A brushless alternator makes the current for its rotor in a small second generator on the same shaft. This part is the core that carries that generator's rotating winding.

- The shaft's seat is 70.08 mm in diameter and ends at a shoulder.
- The fixed field around it has eight poles, 60 mm long, with a bore of 222 mm. The core lies level with them.
- The winding has three phases. Rectified, it gives 100 V and 48 A, which is 4.8 kW.
- Beyond the core's free end, 40 mm are left for the winding's heads.
- It turns at 1,500 rpm without end, in warm cooling air.
- One for each alternator, 200 a year.

Eight poles at 1,500 rpm reverse the iron's magnetism at 100 Hz. Solid steel would heat up with eddy currents, so the core is a stack of about 120 insulated sheets, 0.5 mm thick, in low-loss M400-50A. That makes 24,000 equal sheets a year, enough to punch them.

- **24 slots:** one for each pole and phase, 8 × 3.
- **Slots 10 × 28 mm:** at their floor the teeth are still 10.7 mm wide, so copper and iron share the room about equally there.
- **Mouths 3 mm wide:** wires go in one by one, and the lips hold them against centrifugal force.
- **Diameter 220 mm:** this leaves a 1 mm air gap. A wider gap would need more field current.

The bore is honed to 70 mm and shrunk onto the seat, 0.08 mm tight. The torque is 4,800 / 157 = 31 N m, which asks only 0.07 MPa of friction on the seat, so there is no key.

The model, in CadQuery:

```python
"""Exciter armature.

z runs along the shaft, from the core's free end at z = -1130 to the shaft's shoulder at z = -1070.
"""

import cadquery as cq

EXCITER_SEAT = 70
EXCITER_Z = (-1130, -1070)
ARMATURE_D = 220
ARMATURE_SLOTS, ARMATURE_SLOT_W, ARMATURE_SLOT_R = 24, 10, (79, 107)

length = EXCITER_Z[1] - EXCITER_Z[0]

result = (
    cq.Workplane("XY", origin=(0, 0, EXCITER_Z[0]))
    .circle(ARMATURE_D / 2)
    .circle(EXCITER_SEAT / 2)
    .extrude(length)
    .polarArray(sum(ARMATURE_SLOT_R) / 2, 0, 360, ARMATURE_SLOTS)
    .rect(ARMATURE_SLOT_R[1] - ARMATURE_SLOT_R[0], ARMATURE_SLOT_W)
    .cutBlind(length)
    .polarArray(ARMATURE_D / 2, 0, 360, ARMATURE_SLOTS)
    .rect(10, 3)
    .cutBlind(length)
)
```
